Four signal lamps sit on a circuit board inside a window cleaning robot, and the user has to see them on the top face. Please design what brings the light up.

The board's top face is 16.6 mm below the underside of the shell's top wall, and the lamps on it are low surface types. Wall and label film together are 1.8 mm thick, with a 3.1 mm hole over each lamp. Taking the first hole as zero, the others lie at (0, -10.5), (6.1, -10.5) and (12.2, -10.5) mm. The outside should end flush with the film, and splashes shouldn't get in. It carries no load. It goes in from inside the shell, 50,000 a year, and one person should fit it in one move.

Four loose rods would mean four things to place, so I join them by one L-shaped bridge, 1.8 mm thick and 5.6 mm wide, which lies against the wall's underside and gives the glue its area. Clear polycarbonate, injection moulded, carries the light.

Above the bridge, 2.9 mm pegs fill the 3.1 mm holes with 0.1 mm of play a side and end flush with the film, 1.8 mm up. Below it the rods reach 14 mm down from the wall, which leaves 2.6 mm over the board for the lamps. They taper by 1° from 3.2 mm, so that they leave the mould.

The price of a single piece is that some light leaks along the bridge to the neighbouring lamps.

The part in CadQuery (millimetres):

```python
"""Lamp guide. Four clear rods on one bridge, which lead the board's lamps to the robot's top face. The bridge's top face, against the wall's underside, lies at z = 0; x and y count from the robot's middle, so the first hole is at (-96.5, 0)."""

import math
import cadquery as cq

WALL = 1.8
LAMP_D = 3
LAMPS = [(-96.5, 0), (-96.5, -10.5), (-90.4, -10.5), (-84.3, -10.5)]  # running, fault, charging, charged


def slope(height, draft):
    """How far a drafted wall leans over that height."""
    return height * math.tan(math.radians(draft))


def bridge(a, b, width):
    """A slot-shaped plate under z = 0, with its round ends centred on a and b."""
    length = math.dist(a, b) + width
    angle = math.degrees(math.atan2(b[1] - a[1], b[0] - a[0]))
    return (
        cq.Workplane("XY")
        .center((a[0] + b[0]) / 2, (a[1] + b[1]) / 2)
        .slot2D(length, width, angle)
        .extrude(-WALL)
    )


pins = cq.Workplane("XY").pushPoints(LAMPS).circle(LAMP_D / 2 - 0.05).extrude(WALL)

rod_r = LAMP_D / 2 + 0.1
rod_h = 14 - WALL
rod = cq.Solid.makeCone(
    rod_r, rod_r - slope(rod_h, 1), rod_h, cq.Vector(0, 0, 0), cq.Vector(0, 0, -1)
)
rods = (
    cq.Workplane("XY", origin=(0, 0, -WALL))
    .pushPoints(LAMPS)
    .eachpoint(lambda loc: rod.moved(loc))
)

result = (
    bridge(LAMPS[1], LAMPS[3], 5.6)
    .union(bridge(LAMPS[1], LAMPS[0], 5.6))
    .union(pins)
    .union(rods)
)
```
